At the top of a robot's fixed lift rail a cord turns back on itself. Design the piece that holds its pulley there, for the right-hand rail. One a year.

Datum: s along the 15 mm square rail from its foot, t up from the rail's centre line.
- The rail ends at s 493; its top face, at t 7.5, has a slot 3.2 mm wide, with M3 threads in the slot's floor, at t 3.5, at s 430 and 451.
- The pulley is a grooved ball bearing, 3 x 12 x 4 mm, upright in the rail's middle plane, with its centre at s 486, t 24.
- The 1 mm cord pulls with 78 N at stall, and both runs lead toward the foot.

A second rail slides past 3 mm outboard of this one, so stay within 1 mm of the rail's outboard face. Inboard, 10 mm beyond the rail is free. Nothing may pass s 500, because of the starting size. Dry, indoor use.

Both runs pull the same way, so the pulley takes 2 x 78 = 156 N toward the foot, 16.5 mm above the rail. That tips the fitting about its lower end with 2.6 N m. With screws 10 and 31 mm from that end, the farther one takes about 75 N.

I print it in PLA, standing on its sole. A 5 mm floor lies on the rail. Two cheeks hold the bearing's bolt, 6 mm apart. A 1 mm cone on each touches only the inner ring, so the rim turns freely.

The outboard cheek is 4.5 mm thick and ends flush with the rail. The inboard one has room: it is 9 mm thick, overhangs the rail by 4.5 mm and runs down the floor as a fin. At its foot, 71 mm long, the bending stress across the layers stays under 1 MPa. The outboard cheek's foot is only 22 mm long: 78 N x 11.5 mm / 363 mm³ = 2.5 MPa.

With a plain hole, the bearing's bolt breaks the outboard limit: even a button head stands 1.65 mm out from the cheek, 0.65 mm too far. So the outboard cheek's hole has a 90 degree countersink, 5.7 mm wide at the outer face, for a countersunk M3 x 25. Its head, 6.7 mm across, stands 0.5 mm out, and its tip ends 25 - 15 - 0.5 = 9.5 mm beyond the rail inboard, inside the free room.

The model, in build123d:

```python
"""Right top fitting. x is s, y is t (up), and z points inboard from the rail's middle plane."""

from build123d import *

m3_clear = 3.4
bolt_sink = 5.7  # the bolt's countersunk head stands 0.5 out of it
rail = 15
rail_l = 493
fitting_screws = (430, 451)
sheave_w = 4
top_sheave = (486, 24)
fitting_floor = 5
Y = Vector(0, 1, 0)
Z = Vector(0, 0, 1)
BASE = (Align.CENTER, Align.CENTER, Align.MIN)


def seat(origin, z, x=None):
    """The place with this origin, z axis and x axis."""
    return Location(Plane(origin=origin, x_dir=x, z_dir=z))


def outline(corners, plane=Plane.XY):
    """A polygon; a third number rounds that corner."""
    with BuildSketch(plane) as sketch:
        Polygon(*[c[:2] for c in corners], align=None)
        for x, y, r in (c for c in corners if len(c) == 3):
            fillet(sketch.vertices().sort_by_distance((x, y, 0))[0], r)
    return sketch.sketch


side = -1

top, gap = rail / 2, sheave_w / 2 + 1
with BuildPart() as fitting:
    extrude(outline([(420, top), (rail_l, top), (rail_l, top + fitting_floor), (422, top + fitting_floor)], Plane.XY.offset(-side * 12)), amount=12 + top, dir=Z * side)
    extrude(outline([(420, top), (rail_l, top), (rail_l, 37, 8), (478, 39, 10), (440, 23, 20), (422, top + fitting_floor)], Plane.XY.offset(-side * 12)), amount=12 - gap, dir=Z * side)
    extrude(outline([(470, top), (rail_l, top), (rail_l, 34, 9), (476, 34, 9)], Plane.XY.offset(side * gap)), amount=top - gap, dir=Z * side)
    with Locations([seat((*top_sheave, k * gap), Z * -k) for k in (-1, 1)]):
        Cone(3.6, 2.6, 1, align=BASE)
    with Locations(seat((*top_sheave, side * top), Z * side)):  # from the outboard face
        CounterSinkHole(m3_clear / 2, bolt_sink / 2, counter_sink_angle=90)
    with Locations([seat((s, top + fitting_floor, 0), Y) for s in fitting_screws]):
        Hole(m3_clear / 2, fitting_floor)

result = fitting.part
```
